- What it does: steadies the drive rope of an ankle exoskeleton where the rope leaves its sheath.
- Datum: the pulley's axis and mid-plane.
- Rope: 2 mm steel, its centre 7.5 mm from the axis. It wraps by at most 7° and runs both ways at up to 0.6 m/s.
- Bearing: 4 × 9 × 4 mm ball bearing, centred on the mid-plane and put in from one side. It sits on a fixed 4 mm pin.
- Room: a slot 6 mm wide; the roof is 8 mm from the axis.
- Radial load: 100 N at peak, 122 N in a drive fault.
- No lubrication in use. 12 a year.

A small round part at this volume is a turning job. Phosphor bronze runs well against a dry steel rope.

The rope's centre line sets the groove: its floor lies 6.5 mm from the axis, which puts the centre of a 2 mm rope at 7.5 mm. The rims also end at 7.5 mm, so the rope lies half sunk and the rims clear the roof by 0.5 mm. The width of 5.4 mm leaves 0.3 mm on each side of the slot.

A groove of 1 mm radius would be too tight: a new 2 mm rope can measure 2.1 mm, and would ride on the groove's two sharp corners, 2 mm apart, instead of on its floor. So the groove has a radius of 1.1 mm, centred 7.6 mm from the axis, and its corners are 2.19 mm apart.

The bearing presses into an 8.99 mm seat, 4.7 mm deep from one face, which puts its 4 mm width exactly in the middle. A 0.7 mm lip with a 7.8 mm bore stops the outer ring and stays clear of the inner one. Between seat and groove 2 mm of bronze remains, enough for a press fit and 122 N. A small lead-in starts the bearing squarely.

The part in build123d (millimetres):

```python
"""Rope pulley."""

from build123d import *

LEAD_IN = 0.3
BEARING_TIGHT = 0.01
ROPE_D = 2
GROOVE_R = 1.1  # a new rope can measure 2.1 across
PULLEY_R = 7.5
PULLEY_WIDTH = 5.4
PULLEY_BEARING = (4, 9, 4)  # 684ZZ: 100 N at peak pull and 122 N in a drive fault, against 220 static
PULLEY_SEAT_D, PULLEY_SEAT, PULLEY_SHOULDER_D = PULLEY_BEARING[1] - BEARING_TIGHT, (PULLEY_WIDTH + PULLEY_BEARING[2]) / 2, 7.8

with BuildPart() as pulley:
    Cylinder(PULLEY_R, PULLEY_WIDTH)
    chamfer(pulley.edges().filter_by(GeomType.CIRCLE), LEAD_IN)
    Torus(PULLEY_R - ROPE_D / 2 + GROOVE_R, GROOVE_R, mode=Mode.SUBTRACT)  # the rope's centre runs at PULLEY_R
    with Locations((0, 0, PULLEY_WIDTH / 2)):
        CounterSinkHole(PULLEY_SEAT_D / 2, PULLEY_SEAT_D / 2 + LEAD_IN, PULLEY_SEAT, 90)
    Hole(PULLEY_SHOULDER_D / 2)

result = pulley.part
```
